The width of a worn walking aid's waist frame is locked at each end by a cam that squeezes a slit tube. This part is the cam with its handle. All positions are from the pivot's axis.

- It turns on a steel barrel 7 mm across and 13 mm long. An M3 screw crosses the barrel at mid-length and runs forward.
- It presses on a saddle 9 mm across, whose groove has a 6 mm radius and is 0.6 mm deep. Shut, the groove's floor lies 6.1 mm ahead of the axis.
- Opening swings it up through 195° and must free the saddle by at least 1 mm.
- One finger shuts it with 15 N, and knocks must not open it.
- Shut, it hangs along a housing face that starts 8.5 mm below the axis and 1.9 mm ahead of it, and leans 6° forward going down. The face ends 42.5 mm below the axis, and the housing falls away forward from there. There is room 18 mm wide, from 8 mm above the axis to 50 mm below it.
- Sweat and light rain reach it.
- 3,000 are needed a year.

A round cam does the work: radius 5.5 mm, its centre 0.6 mm off the pivot. Shut, it reaches 6.1 mm and lies 2° past dead centre, where the squeezed tube and friction hold it closed; knocks are still to be tested. Opened to about 160°, it reaches 4.9 mm and frees over 1 mm. Swung on to 195°, a flat back would meet the saddle's rim and take that play up again: fully open, the lever would free nothing. So the back is relieved by 1.2 mm from 3.6 to 6.5 mm below the pivot, and runs into that relief on the cam's own 5.5 mm radius. The relief's floor lies 3.6 mm from the axis and at 195° leans 9° toward the saddle, so at the rim's edge it reaches 3.6/cos 9° + 4.5 tan 9° = 4.4 mm. Shut, the rim lies 5.5 mm ahead of the axis, so 1.1 mm is free. The cam itself then reaches 5.5 - 0.6 cos 13° = 4.9 mm, and frees 6.1 - 4.9 = 1.2 mm. The lever thus frees 1 mm from about 150° to the end of its swing.

At 3,000 a year a mould pays, and PA6-GF30 is stiff enough for a cam and handle in one piece. The mould parts through the cam's centre, with 1° of draft both ways, and a side pin forms the 7.08 mm bore. The thinnest wall round that bore is 1.4 mm.

A 3.6 mm fork gap clears the M3 screw. The handle ends 47 mm below the pivot in an oval ring, 17 mm wide with an 8.4 × 28 mm opening. A finger, some 13 mm thick, doesn't pass through that: it presses on the ring to shut the lever, and lifts it by the tip, which hangs 4 mm past the end of the housing's face. The handle thins from 5.4 mm below the relief to 2.6 mm at the tip. The relief leaves the fork's two cheeks 4.2 mm thick. With 15 N acting 40 mm beyond the fork's slot, they see 600/27 = 22 MPa.

CAD program (CadQuery, mm):

```python
"""Clamp lever. A forked cam with an oval ring: y up along the handle, z to the rear, the pivot on x.
It is drawn upright. Fitted and shut, it is turned by CLAMP_LEAN about the pivot, tip forward, and the cam then lies 2 degrees past centre."""

import math
import cadquery as cq

CLAMP_LEAN = 6
CAM_R, CAM_RISE, CAM_OVER, CLAMP_W, CLAMP_GAP, CLAMP_L, BARREL_D = 5.5, 0.6, 10, 13, 3.6, 47, 7


def sin(degrees):
    return math.sin(math.radians(degrees))


def cos(degrees):
    return math.cos(math.radians(degrees))


def tan(degrees):
    return math.tan(math.radians(degrees))


CAM_CENTRE = (-CAM_RISE * sin(CAM_OVER - CLAMP_LEAN), -CAM_RISE * cos(CAM_OVER - CLAMP_LEAN))
ring_at, (cam_y, cam_z) = 17.5 - CLAMP_L, CAM_CENTRE


def oval(a, b, draft):
    """A solid that has an ellipse of radii a and b at the parting and leans in from it both ways."""
    by = 8 * tan(draft)
    return (
        cq.Workplane("XY", origin=(0, ring_at, cam_z - 8))
        .ellipse(a - by, b - by)
        .workplane(offset=8)
        .ellipse(a, b)
        .workplane(offset=8)
        .ellipse(a - by, b - by)
        .loft(ruled=True)
    )


def bar(width, y0, y1, draft):
    """A solid that has a rectangle from y0 to y1 at the parting and leans in from it both ways."""
    by, length = 8 * tan(draft), y1 - y0
    return (
        cq.Workplane("XY", origin=(0, (y0 + y1) / 2, cam_z - 8))
        .rect(width - 2 * by, length - 2 * by)
        .workplane(offset=8)
        .rect(width, length)
        .workplane(offset=8)
        .rect(width - 2 * by, length - 2 * by)
        .loft(ruled=True)
    )


# The ends of the 40 mm radius on the back
top, bend, tip = cq.Vector(-7, cam_z + CAM_R - 0.13), cq.Vector(-16, cam_z + CAM_R - 0.3), cq.Vector(-CLAMP_L, cam_z + 2.6)
u, v = (top - bend).normalized(), (tip - bend).normalized()
reach = 40 / math.tan(u.getAngle(v) / 2)
arc_start, arc_end = bend + u * reach, bend + v * reach

# Below the cam the back is relieved, so that it clears the saddle's rim when the lever is fully open
handle = (
    cq.Workplane("YZ", origin=(-12, 0, 0))
    .moveTo(cam_y, cam_z)
    .lineTo(cam_y, cam_z + 4.2)
    .lineTo(-6.5, cam_z + 4.2)
    .lineTo(top.x, top.y)
    .lineTo(arc_start.x, arc_start.y)
    .tangentArcPoint((arc_end.x, arc_end.y), relative=False)
    .lineTo(tip.x, tip.y)
    .lineTo(-CLAMP_L, cam_z)
    .close()
    .extrude(24)
    .edges(cq.selectors.NearestToPointSelector((0, -6.5, cam_z + 4.2)))
    .fillet(1)
)
cam = cq.Workplane("YZ", origin=(-12, 0, 0)).center(cam_y, cam_z).circle(CAM_R).extrude(24)
barrel = cq.Workplane("YZ", origin=(-CLAMP_W / 2, 0, 0)).circle(BARREL_D / 2 + 0.04).extrude(CLAMP_W)

lever = (
    oval(8.5, 17.4, 1)
    .union(bar(CLAMP_W, ring_at, 8, 1))
    .intersect(cam.union(handle))
    .cut(oval(4.2, 14, -1))
    .cut(bar(CLAMP_GAP, -7, 9, -1))
    .cut(barrel)
)

result = lever
```
